A bench instrument needs a cover for its top and sides that can be taken off by sliding it to the rear. Take x from the centreline, y from mid-depth and z from the underside of the floor, which is 176.4 mm wide with edges rising to z = 13. Frames 208 mm apart take the cover's ends in sockets 5 mm deep and 180.6 x 62.6 mm inside, with 218 mm between the sockets' bottoms; a tongue in each leaves a 1.8 mm slot along the top. M3 threads in the floor face down at x = ±78, y = ±65, and 12 mm feet stand at x = ±65, y = ±93. The tallest part inside reaches z = 57.6. Cooling air enters through the sides near the front and needs at least 600 mm², with no opening for a 12 mm finger. The top carries 150 N, spread evenly. The cover must be earthed to the floor. Yearly need: 300.

One sheet of 1.2 mm galvanised steel, laser-cut and bent four times, makes top, sides and two lips that turn in under the floor. The lips are 17 mm wide. They reach the screws at x = ±78 and stop 2 mm short of the feet. Their 3.7 mm holes give the M3 screws room for bending error.

With 150 N spread evenly, and the sides taken as hinges, the top sags 5 x 150 x 177.6³ / (384 x 210,000 x 31.2) = 1.7 mm. The gap to the tallest part is 2.0 mm.

Each side has 30 vents of 3.8 mm at 5.6 mm pitch, 680 mm² in all. They start level with the top of the floor's edges, so none is blocked, and end 0.9 mm before the front frame. The sheet is 216.8 mm long, which leaves 0.6 mm at each end. Powder covers only the outside, so the bare lips earth the cover.

The part in build123d (millimetres):

```python
"""Cover. The origin lies at its mid-height, 29.8 mm above the floor's underside; +y is the front."""

from build123d import *

M3_LOOSE = 3.7
LENGTH = 240
FLANGE_T = 2
PANEL_T = 2
PANEL_Y = 7
INSIDE_Y = PANEL_Y + PANEL_T
BODY_W, BODY_H, BODY_Y = 180, 62, INSIDE_Y + FLANGE_T
BODY_L = LENGTH - 2 * BODY_Y
COVER_T, COVER_R, COVER_L = 1.2, 3.5, BODY_L - 1.2
LIP_W, LIP_GRID = 17, (156, 130, 2, 2)  # the cover turns in under the base and is screwed to it
VENT_D, VENT_PITCH, VENT_COLUMNS, VENT_ROWS, VENT_Y, VENT_DROP = 3.8, 5.6, 6, 5, 87.2, 34.7

with BuildPart() as cover:
    with BuildSketch(Plane.XZ):
        RectangleRounded(BODY_W, BODY_H, COVER_R + COVER_T)
        offset(amount=-COVER_T, mode=Mode.SUBTRACT)
        Rectangle(BODY_W - 2 * LIP_W, BODY_H, align=(Align.CENTER, Align.MAX), mode=Mode.SUBTRACT)
    extrude(amount=COVER_L / 2, both=True)
    with BuildSketch(Plane.YZ), Locations((VENT_Y, BODY_H / 2 - VENT_DROP)), GridLocations(VENT_PITCH, VENT_PITCH, VENT_COLUMNS, VENT_ROWS):
        Circle(VENT_D / 2)
    extrude(amount=BODY_W, both=True, mode=Mode.SUBTRACT)
    with BuildSketch(), GridLocations(*LIP_GRID):
        Circle(M3_LOOSE / 2)
    extrude(amount=-BODY_H, mode=Mode.SUBTRACT)

result = cover.part
```
